Design the rear cover of a servo. It closes the case over the circuit board and carries the idle side of a swinging arm. Heights run backwards from the seam; x is from the arm's axis.

- Case: 40 × 20.5 mm, R1.5, x from -9.7 to 30.3, with a recess 38.4 × 18.9 mm, 1.1 deep, at the seam.
- Four 2 mm tapping screws arrive from the front at x = -7.3 and 27.9, y = ±7.5, and end at 4.7.
- Board: 36 × 16.6 mm, x from -7.7 to 28.3, 6.9 to 7.9, solder up to 8.9. Its corners are notched 2.8 × 3.2 mm, its long edges Ø4.4 round x = 12.9, y = ±7.5. Its free end sits on 0.9 mm pegs near x = -3.2 and mustn't lift off.
- Motor: Ø17, its axis parallel to the arm's at x = 19.7; it reaches into the cover, to 6.9.
- Lead grommet in the end at x = -9.7: neck 5.6 mm wide, 3.2 high, to be squeezed by 0.4.
- Idler bearing 5 × 8 × 2.5 on the axis, from 13.4 to 15.9, in the arm's turning disc; inner ring fixed by a 2.5 × 6 tapping screw, head Ø5.5; 17 N.
- A fixed bracket leg lies on the back at 11.2, with 2 × 6 screws at x = 12.9 and 27.9, y = ±7.5; up to 81 N each.
- Yearly need: 20,000.

Posts, bosses and a notch on one shell make this a moulding, and the screws need a plastic that holds threads: PBT-GF30, with 1.65 mm walls and a 1.5 mm floor. Plain walls stand too close to the motor: their draft leaves 0.045 mm a side at its end, and the lip's 0.05 mm play uses that up. So the cover has a Ø17.4 recess round the motor, from the lip down to 7; it gives 0.2 mm a side and leaves 1.5 mm of wall and 0.6 mm of lip.

The bearing sits on a Ø4.94 post with a Ø5.9 shoulder. The post ends 0.05 mm short of the bearing's far face, so the centre screw clamps the inner ring. A Ø15.6 boss, cored from inside to keep the wall even, carries the post.

At x = 27.9 the case screws and the bracket's screws share one Ø1.6 hole from opposite ends, with 2.5 mm between their tips. A chamfer 1.2 mm across round the back leaves only 0.3 mm between this hole and the end's edge, and 0.1 mm beside the formed thread, which splits there. So the chamfer is 0.5 mm across; that leaves 0.8 mm beside the thread. Two more bosses take the inner bracket screws. Another pair ends 0.1 mm from the board, less than the pegs' height, so it can't lift off them.

The grommet's notch is 2.8 mm deep and open at the seam; closing the case squeezes the neck. A 1 mm lip locates the cover.

The model, in CadQuery:

```python
"""Rear cover. Z points to the servo's front and the seam lies at Z = -16.6, so a height h behind the seam is Z = -16.6 - h."""

from math import radians, tan
import cadquery as cq

BODY_L, BODY_W, BODY_R = 40, 20.5, 1.5
AXIS_FROM_END = 9.7
BODY_X = BODY_L / 2 - AXIS_FROM_END
MIDDLE_H = 16.6
REAR_COVER_H = 11.2
REAR_SEAM = -MIDDLE_H
REAR_FACE = REAR_SEAM - REAR_COVER_H
DRAFT = 0.5
CASE_SCREW_PITCH = (35.2, 15)
CASE_SCREWS = [(BODY_X + i * CASE_SCREW_PITCH[0] / 2, j * CASE_SCREW_PITCH[1] / 2) for i in (-1, 1) for j in (-1, 1)]
PILOT_D = 1.6
BOSS_D = 4
LEAD_IN, FLOOR_FILLET = 0.3, 0.4
RIM, RIM_R, REAR_LIP_H, PLAY = 0.8, 1.6, 1, 0.05
REAR_CHAMFER = (2.2, 0.5)  # along the axis, across it; a wider one thins the wall beside the end's screws
IDLER_BOSS_D, IDLER_BOSS_H = 15.6, 1.8
REAR_SPARE_HOLES = [(-4, 7.9), (-4, -7.9)]
REAR_WALL, REAR_FLOOR, REAR_SPARE_BOSS_D, REAR_SPARE_DEPTH = 1.65, 1.5, 3.4, 2.4
IDLER_SHOULDER_D, IDLER_HUB_D, IDLER_PILOT_D = 5.9, 5, 2
SHEET = 2
LONG_W = 56
DRIVE_FACE = 19  # where the arm meets its disc on the driven side, at the front
IDLER_FACE = DRIVE_FACE - (LONG_W - 2 * SHEET)
SHORT_LEG_X = 20.4
SQUARE_LEG_HOLES = [(SHORT_LEG_X + i * CASE_SCREW_PITCH[1] / 2, j * CASE_SCREW_PITCH[1] / 2) for i in (-1, 1) for j in (-1, 1)]
DISC_T = 2.5
IDLER_RING_H = 0.5
DECK_Z, DECK_T = -1.3, 2.2  # the floor on whose back the motor is mounted
DECK_BACK = DECK_Z - DECK_T
MR85_BORE, MR85_WIDTH = 5, 2.5
POST_PLAY = 0.06
IDLER_BEARING_Z = IDLER_FACE + DISC_T + IDLER_RING_H - MR85_WIDTH
MOTOR_L = 20
MOTOR_X, MOTOR_ROOM_D, MOTOR_ROOM_DEPTH = 19.7, 17.4, 7  # the depth is from the seam
BOARD_T = 1
BOARD_Z, BOARD_GAP = DECK_BACK - MOTOR_L - BOARD_T, 0.1
GROMMET_NECK = (5.6, 2.8)


def level(z, x=0):
    return cq.Workplane("XY", origin=(x, 0, z))


def case_outline(inset=0.0, radius=BODY_R):
    return cq.Sketch().rect(BODY_L - 2 * inset, BODY_W - 2 * inset).vertices().fillet(radius)


def cover_room(wall, column):
    """The hollow of a cover: inside its wall, between the columns of the four case screws."""
    xw, yw = BODY_L / 2 - wall, BODY_W / 2 - wall
    xc, yc = CASE_SCREW_PITCH[0] / 2 - column, CASE_SCREW_PITCH[1] / 2 - column
    points = [
        (xw, -yc), (xw, yc), (xc, yc), (xc, yw),
        (-xc, yw), (-xc, yc), (-xw, yc), (-xw, -yc),
        (-xc, -yc), (-xc, -yw), (xc, -yw), (xc, -yc),
        (xw, -yc),
    ]
    columns = cq.selectors.BoxSelector((-xc - 0.1, -yc - 0.1, -1), (xc + 0.1, yc + 0.1, 1))
    return cq.Sketch().polygon(points).vertices(columns).fillet(column)


def cover_body(z, height, edge, way):
    """The outside of a cover: drafted walls from the seam at z, and a chamfer round its face."""
    along, across = edge
    lean = (height - along) * tan(radians(DRAFT))
    steps = [
        case_outline(inset, BODY_R - inset).moved(cq.Location((0, 0, way * h)))
        for h, inset in ((0, 0), (height - along, lean), (height, lean + across))
    ]
    return level(z, BODY_X).placeSketch(*steps).loft(ruled=True)


floor, boss_top, shoulder = REAR_FACE + REAR_FLOOR, REAR_FACE - IDLER_BOSS_H, IDLER_BEARING_Z + MR85_WIDTH
post_end = IDLER_BEARING_Z + PLAY  # the idler's screw clamps the inner ring against the shoulder

body = cover_body(REAR_SEAM, REAR_COVER_H, REAR_CHAMFER, -1)
lip = (
    level(REAR_SEAM, BODY_X)
    .placeSketch(case_outline(RIM + PLAY, RIM_R))
    .extrude(REAR_LIP_H)
    .faces(">Z")
    .edges()
    .chamfer(LEAD_IN)
)

# The room is straight through the lip and drafted down to the floor
depth = REAR_SEAM - floor
lean = depth * tan(radians(DRAFT))
room = cover_room(REAR_WALL, BOSS_D / 2)
room_floor = cover_room(REAR_WALL + lean, BOSS_D / 2 + lean).moved(cq.Location((0, 0, -depth)))
lip_room = level(REAR_SEAM, BODY_X).placeSketch(room).extrude(REAR_LIP_H)
body_room = (
    level(REAR_SEAM, BODY_X)
    .placeSketch(room, room_floor)
    .loft(ruled=True)
    .faces("<Z")
    .edges()
    .fillet(FLOOR_FILLET)
)
cover = body.union(lip).cut(lip_room).cut(body_room)

# The idler's boss, cored from inside, and its post
idler_boss = level(REAR_FACE).circle(IDLER_BOSS_D / 2).extrude(boss_top - REAR_FACE).faces("<Z").edges().chamfer(LEAD_IN)
idler_shoulder = level(REAR_FACE).circle(IDLER_SHOULDER_D / 2).extrude(shoulder - REAR_FACE)
idler_post = (
    level(REAR_FACE)
    .circle((MR85_BORE - POST_PLAY) / 2)
    .extrude(post_end - REAR_FACE)
    .faces("<Z")
    .edges()
    .chamfer(LEAD_IN)
)
core = level(floor).circle(IDLER_BOSS_D / 2 - REAR_FLOOR).circle(IDLER_HUB_D / 2).extrude(-IDLER_BOSS_H)
cover = (
    cover.union(idler_boss)
    .union(idler_shoulder)
    .union(idler_post)
    .cut(core)
    .cut(level(0).circle(IDLER_PILOT_D / 2).extrude(IDLER_FACE))
)

# Bosses for the bracket leg's inner screws stand in the board's notches; those of the blind spare holes keep the board on its pegs
leg_bosses = (
    level(floor)
    .pushPoints(SQUARE_LEG_HOLES[:2])
    .circle(BOSS_D / 2)
    .extrude(BOARD_Z + BOARD_T - 2 * BOARD_GAP - floor)
)
spare_bosses = (
    level(floor)
    .pushPoints(REAR_SPARE_HOLES)
    .circle(REAR_SPARE_BOSS_D / 2)
    .extrude(BOARD_Z - BOARD_GAP - floor)
)
spare_holes = level(REAR_FACE).pushPoints(REAR_SPARE_HOLES).circle(PILOT_D / 2).extrude(REAR_SPARE_DEPTH)
screw_holes = level(0).pushPoints(SQUARE_LEG_HOLES[:2] + CASE_SCREWS).circle(PILOT_D / 2).extrude(IDLER_FACE)
cover = cover.union(leg_bosses).union(spare_bosses).cut(spare_holes).cut(screw_holes)

# the grommet's notch
notch = level(REAR_SEAM - GROMMET_NECK[1], -AXIS_FROM_END).box(
    4 * REAR_WALL, GROMMET_NECK[0], REAR_COVER_H, centered=(True, True, False)
)

# the recess round the motor, wider toward the lip by its draft
height = MOTOR_ROOM_DEPTH + REAR_LIP_H
motor_room = cq.Solid.makeCone(
    MOTOR_ROOM_D / 2,
    MOTOR_ROOM_D / 2 + height * tan(radians(DRAFT)),
    height,
    cq.Vector(MOTOR_X, 0, REAR_SEAM - MOTOR_ROOM_DEPTH),
    cq.Vector(0, 0, 1),
)

result = cover.cut(notch).cut(cq.Workplane(obj=motor_room))
```
